A soft actuator throws this frame upward, and the frame's momentum carries the rest of a tiny robot off the bench. It should weigh about 0.1 g and no more than 0.13 g. Take the axis and the film's bonding plane as datum. The film is taped to the top over an annulus from 16.2 to 20 mm diameter, must be free inside 16 mm, and can bend down over the inner edge when the frame overshoots. At 0° and 180°, conducting strips 0.8 mm wide fold round the outside with their inner faces 9.5 mm from the axis. They need bends of at least 0.1 mm inside radius and 0.3 mm of side room. Nothing may hang lower than 1.3 mm below the plane. The film pulls inward and upward with about 170 mN in total, spread round the rim. We build 20 a year.

This is a frame whose weight is useful, so I fill the section instead of thinning it. With a 20 mm outside, a 16 mm bore and a height of 0.9 mm it holds about 91 mm³ of resin, or 0.11 g, and stays inside the depth limit. The 170 mN is slight for a solid section up to 2 mm wide.

It is printed in clear resin with the bonding land on the platform, which makes that face flat. The outside has three ridges, each 0.15 mm further in than the one above, so they print without support. The top and bottom ridges have beaded edges.

Two flat seats, 1.4 mm wide, are cut to 9.5 mm from the axis. They give each strip 0.3 mm either side, and their top and bottom edges are rounded by 0.1 mm for the folds. The bore's edges have the same radius, so the film bends over a curve and not a corner.

CAD program (CadQuery, mm):

```python
"""Ring. The frame with its beaded edges.

The origin is on the axis, level with the underside; the film's bonding plane is the top, at z = 0.9."""

import cadquery as cq

FILM_D = 20
RING_BORE = 16
RING_H = 0.9
RIDGES = 3
RIDGE_STEP = 0.15  # each ridge stands this far inside the one above it
RIDGE_EDGE = 0.08
FLUTES = 180  # they bead the edge of the top and the bottom ridge
FLUTE_D = 0.25
FLUTE_DEPTH = 0.05
BORE_EDGE = 0.1  # the film bends over this rounded edge when the ring overshoots
SEAT_AT = 9.5  # floor of the two contact seats, from the axis
CONTACT_BEND = 0.1
RISER_W = 0.8
PLAY = 0.3  # each side of a riser, for cutting and laying
SEAT_W = RISER_W + 2 * PLAY


def ring_frame():
    """A ridged frame with a flat top land for the film and two opposite seats for the contacts."""
    ridge_h = RING_H / RIDGES
    ring = cq.Workplane("XY")
    for k in range(RIDGES):
        ridge = (
            cq.Workplane("XY", origin=(0, 0, RING_H - (k + 1) * ridge_h))
            .circle(FILM_D / 2 - k * RIDGE_STEP)
            .extrude(ridge_h)
            .faces("<Z")
            .edges()
            .fillet(RIDGE_EDGE)
        )
        ring = ring.union(ridge)
    bore = cq.Workplane("XY").circle(RING_BORE / 2).extrude(RING_H)
    ring = (
        ring.cut(bore)
        .edges("%CIRCLE")
        .filter(lambda e: abs(e.radius() - RING_BORE / 2) < 1e-4)
        .fillet(BORE_EDGE)
    )
    seats = (
        cq.Workplane("XY")
        .polarArray(FILM_D / 2, 0, 360, 2)
        .rect(2 * (FILM_D / 2 - SEAT_AT), SEAT_W)
        .extrude(RING_H)
    )
    return ring.cut(seats).edges("|Y").fillet(CONTACT_BEND)


ring, ridge_h = ring_frame(), RING_H / RIDGES
for k in (0, RIDGES - 1):
    flutes = (
        cq.Workplane("XY", origin=(0, 0, RING_H - k * ridge_h))
        .polarArray(FILM_D / 2 - k * RIDGE_STEP - FLUTE_DEPTH + FLUTE_D / 2, 180 / FLUTES, 360, FLUTES)
        .circle(FLUTE_D / 2)
        .extrude(-ridge_h)
    )
    ring = ring.cut(flutes)

result = ring
```
